The handwheel of a rotary table drives a 90-tooth wheel through this shaft. Positions are along the shaft, from the table's axis.

- Wheel: module 1.25, 20° pressure angle, axis 65 mm away. One turn of the shaft moves it one tooth.
- Cutting forces must not turn the shaft back.
- Tooth forces at 0 mm: 1,067 N along the shaft, 462 N across.
- A sleeve with a 15 mm bore, from 39 to 138 mm, slides on from the handwheel's end. A thrust bearing of 15 × 28 × 9 mm sits at each end of it, then an M15 × 1 nut, 8 mm wide.
- Handwheel: 12 mm bore, hub from 157 to 187 mm behind a 1 mm shim, key 4 × 4 × 16 mm, held by a washer and M5 screw.
- Free radius: 11 mm from −18 to 24 mm, 14.5 mm beyond.
- The teeth dip in oil.
- 1,500 a year.

One tooth a turn asks for a single-start thread. With 65 mm between the axes its pitch diameter is 17.5 mm and its lead angle 4.1 degrees. The wheel cannot drive it back while tooth friction stays above 0.067.

The thread is 28 mm long and 20 mm across. Behind it a 14 mm neck, just under the 14.4 mm root, lets the cutter run out. A 22 mm shoulder takes the inner thrust bearing; it starts at 25 mm, 1 mm beyond the housing's step. Beyond the shoulder nothing exceeds 15 mm, so the sleeve and bearings slide on.

The worm overhangs the sleeve. Bending is worst at the 14 mm relief beside the bearing: (462 × 31 + 1,067 × 8.75) / 269 = 88 MPa.

The 12 mm end stops 0.5 mm short of the hub's face, so the washer clamps the hub and not the shaft.

The shaft is turned from 42CrMo4 and nitrided after the thread is cut. That distorts it less than quenching would.

The model, in build123d:

```python
"""Worm shaft."""

from math import pi, radians, tan
from build123d import *

PITCH = {3: 0.5, 4: 0.7, 5: 0.8, 6: 1, 8: 1.25, 10: 1.5}
DRILL_POINT = 140
SLIP = 0.02
EDGE = 0.5
TROUGH_START = 24
MODULE = 1.25
WORM_PD = 17.5
PRESSURE_ANGLE = 20
BACKLASH = 0.03
SLEEVE_ENDS = (39, 138)
WORM_L, NECK_D, SHOULDER_D, SHOULDER_Z, JOURNAL_D = 28, 14, 22, TROUGH_START + 1, 15
THRUST_T = 9
SHIM = (12, 18, 1)
SHAFT_END_D, SHAFT_KEY, SHAFT_KEY_Z, SHAFT_TAP = 12, (16, 4), 167, (5, 11)
SHAFT_KEY_DEEP = 2.5
HANDWHEEL_Z = 157
HUB_L = 30
CRANK_ANGLE = 104
LEAD = pi * MODULE
FLANK_SLOPE = tan(radians(PRESSURE_ANGLE))
WORM_D = WORM_PD + 2 * MODULE
WORM_ROOT_D = WORM_PD - 2.5 * MODULE
WORM_ROOT_W = LEAD / 2 + BACKLASH - 2.5 * MODULE * FLANK_SLOPE
WORM_PHASE = LEAD * ((CRANK_ANGLE - 90) / 360 - 0.5)
JOURNAL_Z, NUT_Z = SLEEVE_ENDS[0] - THRUST_T, SLEEVE_ENDS[1] + THRUST_T
SHIM_Z, SHAFT_END = HANDWHEEL_Z - SHIM[2], HANDWHEEL_Z + HUB_L - 0.5
UP, DOWN = (Align.CENTER, Align.CENTER, Align.MIN), (Align.CENTER, Align.CENTER, Align.MAX)
CUT = Mode.SUBTRACT


def half_section(*corners):
    """The section of a turned piece, from corners (diameter, z) or (diameter, z, chamfer); a negative chamfer is a radius."""
    with BuildSketch(Plane.XZ) as section:
        Polygon(*[(d / 2, z) for d, z, *_ in corners], align=None)
        for d, z, size in (c for c in corners if len(c) == 3):
            corner = section.vertices().sort_by_distance((d / 2, z, 0))[0]
            chamfer(corner, size) if size > 0 else fillet(corner, -size)
    return section.sketch


def rod(d, z0, z1, mode=Mode.ADD):
    with Locations((0, 0, z0)):
        Cylinder(d / 2, z1 - z0, align=UP, mode=mode)


def point_length(d, point=DRILL_POINT):
    return d / 2 / tan(radians(point / 2))


def tap_drill(d, depth):
    return round(d - PITCH[d], 1), depth + 3 * PITCH[d]


def drilled(d, depth, point=DRILL_POINT):
    rod(d, -depth, 0, CUT)
    with Locations((0, 0, -depth)):
        Cone(0, d / 2, point_length(d, point), align=DOWN, mode=CUT)


def tapped(d, depth):
    drilled(*tap_drill(d, depth))
    rod(d, -depth, 0, CUT)


def worm_section():
    return half_section((0, -WORM_L / 2), (WORM_D, -WORM_L / 2, 2), (WORM_D, WORM_L / 2), (NECK_D, WORM_L / 2), (NECK_D, SHOULDER_Z), (SHOULDER_D, SHOULDER_Z),
                        (SHOULDER_D, JOURNAL_Z), (NECK_D, JOURNAL_Z), (NECK_D, JOURNAL_Z + 1), (JOURNAL_D - SLIP, JOURNAL_Z + 1), (JOURNAL_D - SLIP, NUT_Z - 2),
                        (JOURNAL_D, NUT_Z - 2), (JOURNAL_D, SHIM_Z, EDGE),
                        (SHAFT_END_D - SLIP, SHIM_Z), (SHAFT_END_D - SLIP, SHAFT_END, EDGE), (0, SHAFT_END))


mouth_d = WORM_D + 0.5
mouth_w = WORM_ROOT_W + (mouth_d - WORM_ROOT_D) * FLANK_SLOPE
gap = half_section((WORM_ROOT_D, -WORM_ROOT_W / 2), (mouth_d, -mouth_w / 2), (mouth_d, mouth_w / 2), (WORM_ROOT_D, WORM_ROOT_W / 2))
one_turn = sweep(gap, Helix(LEAD, LEAD, WORM_PD / 2), is_frenet=True)
with BuildPart() as shaft:
    revolve(worm_section(), Axis.Z)
    for k in range(-4, 5):
        add(Pos(0, 0, WORM_PHASE + k * LEAD) * one_turn, mode=CUT)
    with BuildSketch(Plane.YZ.offset(SHAFT_END_D / 2 - SHAFT_KEY_DEEP)), Locations((0, SHAFT_KEY_Z)):
        SlotOverall(*SHAFT_KEY, rotation=90)
    extrude(amount=SHAFT_KEY_DEEP, mode=CUT)
    with Locations((0, 0, SHAFT_END)):
        tapped(*SHAFT_TAP)

result = shaft.part
```
